A robot's welding torch hangs beside its tool flange, and this arm carries it. Datum: centre of the tool face; z out of the face, x toward the torch, y sideways.

- Fork on the robot: slot 22.1 mm wide, centred on y = 0, from x = 28 to its open end at 64; its inner corners have radii of 6.5 mm. Floor at z = 123, sides up to 140. Two M5 screws come up through the floor at x = 42 and 58; an M6 bolt crosses at x = 50, z = 131.
- Torch: 38 mm round handle. Its axis passes x = 173, y = 11.5, z = 160 and leans 36° from z, its tip toward the robot's axis. The wire ends 290 mm along it from that point.
- A separate clamp half holds the handle from the +y side, its face 0.5 mm beyond the torch's axis. It has four M4 threads, 24 mm to each side of that axis and 8 mm up and down along it.
- Load: 50 N at the torch in any direction.
- Heat, spatter; 500 a year.

The torch leans 36° from the tool axis, so the arm is a bar with a 36° crank that meets the handle square. At 500 a year I mill it from 6061-T6 plate, then tumble and anodise it.

The bar is 22 mm thick, to fit the slot, and 28 mm deep throughout. From the fork's front edge to the torch's clamp is about 111 mm, so 50 N there gives 5.6 Nm. Across the weaker direction that is 5,600/2,259 = 2.5 MPa. At the wire's tip, 290 mm from the clamp, 50 N sideways twists the bar with up to 14.5 Nm: 14,500/3,009 = 4.8 MPa of shear. Both are small, as 6061-T6 yields at 240 MPa or more. Stiffness matters more, since any bending moves the arc. The bend has radii of 45 mm outside and 17 mm inside.

Two M5 threads, 10 mm deep, let the screws pull the bar down onto the fork's floor without play. The cross bolt has a clearance hole and is a second hold.

At the end, a half-round seat takes the handle and leaves 3.5 mm behind it. With 1 mm between the clamp halves, the four M4 screws grip the handle before the faces meet. A 5 mm hole at the bend takes a cable tie.

CAD program (CadQuery, mm):

```python
"""Torch bracket."""

import math
import cadquery as cq

PITCH = {2: 0.4, 2.5: 0.45, 3: 0.5, 4: 0.7, 5: 0.8, 6: 1, 8: 1.25, 16: 1.5, 20: 1.5}
CLEAR = {2: 2.4, 2.5: 2.9, 3: 3.4, 4: 4.5, 5: 5.5, 6: 6.6, 8: 9}
PIVOT = (50, 131)
DRAW_BOLTS = (42, 58)
DRAW_THREAD = 10
ARM_START, ARM_Z, ARM_DEPTH, ARM_THICK, ARM_BEND = 35, 137, 28, 22, 45
ARM_HOLE, ARM_HOLE_X = 5, 140  # for a cable tie, in the bracket's knee
CRANK, TORCH_AT = 36, (173, 160)  # the torch leans this far from the tool axis, clamped here
CLAMP_HALF, CLAMP_GAP, CLAMP_BOLT, CLAMP_BOLTS = 29, 1, 4, (24, 8)
HANDLE = 38

lean, half = math.radians(CRANK), ARM_DEPTH / 2
across = (math.cos(lean), 0, math.sin(lean))
along = (-math.sin(lean), 0, math.cos(lean))
TORCH = cq.Plane((TORCH_AT[0], (ARM_THICK + CLAMP_GAP) / 2, TORCH_AT[1]), across, along)  # z toward the wire's tip, -x toward the fork


def tap(places, z, thread, depth):
    """Blind thread, with the tap drill three pitches deeper."""
    start = cq.Workplane("XY", origin=(0, 0, z))
    drill = start.pushPoints(places).circle((thread - PITCH[thread]) / 2).extrude(depth + 3 * PITCH[thread])
    return drill.union(cq.Workplane("XY", origin=(0, 0, z)).pushPoints(places).circle(thread / 2).extrude(depth))


def bracket_bar():
    """A bar of even depth, cranked to meet the leaning torch square."""
    knee = TORCH_AT[0] - (TORCH_AT[1] - ARM_Z) / math.tan(lean)
    shift = half * math.tan(lean / 2)
    tip = [TORCH.toWorldCoords((CLAMP_HALF, 0, z)) for z in (-half, half)]
    bottom, top = (knee + shift, ARM_Z - half), (knee - shift, ARM_Z + half)
    corner = (ARM_START, ARM_Z + half)
    bar = (
        cq.Workplane("XZ")
        .polyline([(ARM_START, ARM_Z - half), bottom, (tip[0].x, tip[0].z), (tip[1].x, tip[1].z), top, corner])
        .close()
        .extrude(ARM_THICK / 2, both=True)
    )
    for (x, z), radius in ((bottom, ARM_BEND), (top, ARM_BEND - ARM_DEPTH), (corner, 8)):
        bar = bar.edges("|Y").edges(cq.selectors.NearestToPointSelector((x, 0, z))).fillet(radius)
    return bar


front = cq.Workplane("XZ", origin=(0, -ARM_THICK / 2, 0))
clamp = cq.Workplane(cq.Plane((TORCH_AT[0], -ARM_THICK / 2, TORCH_AT[1]), across, (0, -1, 0)))

arm = (
    bracket_bar()
    .cut(cq.Workplane(TORCH).circle(HANDLE / 2).extrude(ARM_DEPTH, both=True))
    .copyWorkplane(clamp)
    .rarray(2 * CLAMP_BOLTS[0], 2 * CLAMP_BOLTS[1], 2, 2)
    .cboreHole(CLEAR[CLAMP_BOLT], 7.5, 4.5)
    .copyWorkplane(front)
    .pushPoints([PIVOT])
    .hole(CLEAR[6])
    .copyWorkplane(front)
    .pushPoints([(ARM_HOLE_X, ARM_Z + 1)])
    .hole(ARM_HOLE)
    .cut(tap([(x, 0) for x in DRAW_BOLTS], ARM_Z - half, 5, DRAW_THREAD))
)

result = arm
```
